Twenty left feet a year, for a walking robot of 250 g on desks and hard floors. The foot carries the ankle servo and, in each step, the whole robot.

Datum: on the floor under the ankle axis, in the front plane of the servo's ears; x outward, y rear, z up. The servo lies on its side, shaft to the rear, axis at z = 14.4. Its case runs from x = -6.1 to 16.7, forward to y = -15.9, and from z = 8.3 to 20.5. The ears lie at y = 0 to 2.5, with holes at x = -8.6 and 19.2.

The other foot works close by, so stay outside x = -10. The leg passes over the foot at y = 15 to 18; keep below z = 9 there.

When the robot stands on this foot, its weight comes about 5 mm inboard of the axis. The servo can stall at 0.18 N m, and the foot must hold it against that.

The sole has to reach past the point where the weight comes down. Its inner edge is at x = -9, 4 mm beyond the weight and inside the limit. Outward it runs to 35, where the full 2.45 N would ask 2.45 x 0.035 = 0.09 N m of the ankle, half its stall torque. The plate is 44 x 60 x 8 mm, printed in PLA with the sole down, and leaves 0.3 mm under the servo for double-sided tape.

Screws through the ears would be the usual fixing, but the inner hole's centre is 0.4 mm from the foot's edge. Two walls hold the case instead, 23.2 mm apart for its 22.8 mm, with the ears behind them.

Hot glue locks it. Each wall has a channel 6 mm wide and 0.8 deep, which the glue fills over about 12 mm of height. Stall torque makes 180 / 22.8 = 7.9 N a side, or 0.11 MPa in shear; hot melt bears about 1 MPa. A new servo means cutting the glue.

CAD program (build123d, mm):

```python
"""Left foot."""

from build123d import *

PLAY = 0.2  # a printed piece round what it takes
ON_FLOOR = (Align.CENTER, Align.CENTER, Align.MIN)
SERVO_L = 22.8
SERVO_AXIS = 6.1  # from the nearer end
FOOT_T = 8
FOOT_W, FOOT_L, FOOT_CORNER, FOOT_EDGE = 44, 60, 10, 6
FOOT_INNER, FOOT_TOE = 9, 35.5
SEAT_L, SEAT_H, SEAT_T, SEAT_CORNER, SEAT_EDGE = 10, 20.5, 3.8, 3, 1.2
GLUE_WAY_W, GLUE_WAY_T = 6, 0.8  # a channel down each wall; the glue in it takes the ankle's torque in shear


def seat_wall(face, way, thick):
    """A wall beside the servo: its inner face at x = face, growing the given way; the servo's ear lies behind it."""
    with BuildPart() as wall:
        with BuildSketch(Plane.YZ.offset(face)) as side:
            Rectangle(SEAT_L, SEAT_H, align=(Align.MAX, Align.MIN))
            fillet(side.vertices().group_by(Axis.Y)[-1], SEAT_CORNER)
        extrude(amount=way * thick)
        inner, outer = wall.faces().filter_by(Axis.X).sort_by(Axis.X)[::way]
        fillet([e for e in outer.edges() if e.center().Z > 0.1], SEAT_EDGE)
        chamfer([e for e in inner.edges() if e.center().Z > 0.1], 0.4)  # lead-in
        with Locations((face, -SEAT_L / 2, FOOT_T)):
            Box(2 * GLUE_WAY_T, GLUE_WAY_W, SEAT_H, align=ON_FLOOR, mode=Mode.SUBTRACT)
    return wall.part


inner, outer = -SERVO_AXIS - PLAY, SERVO_L - SERVO_AXIS + PLAY
walls = [seat_wall(inner, -1, FOOT_INNER + inner), seat_wall(outer, 1, SEAT_T)]
with BuildPart() as foot:
    with BuildSketch():
        with Locations((FOOT_W / 2 - FOOT_INNER, FOOT_L / 2 - FOOT_TOE)):
            RectangleRounded(FOOT_W, FOOT_L, FOOT_CORNER)
    extrude(amount=FOOT_T)
    fillet(foot.edges().group_by(Axis.Z)[-1], FOOT_EDGE)
    add(walls)

result = foot.part
```
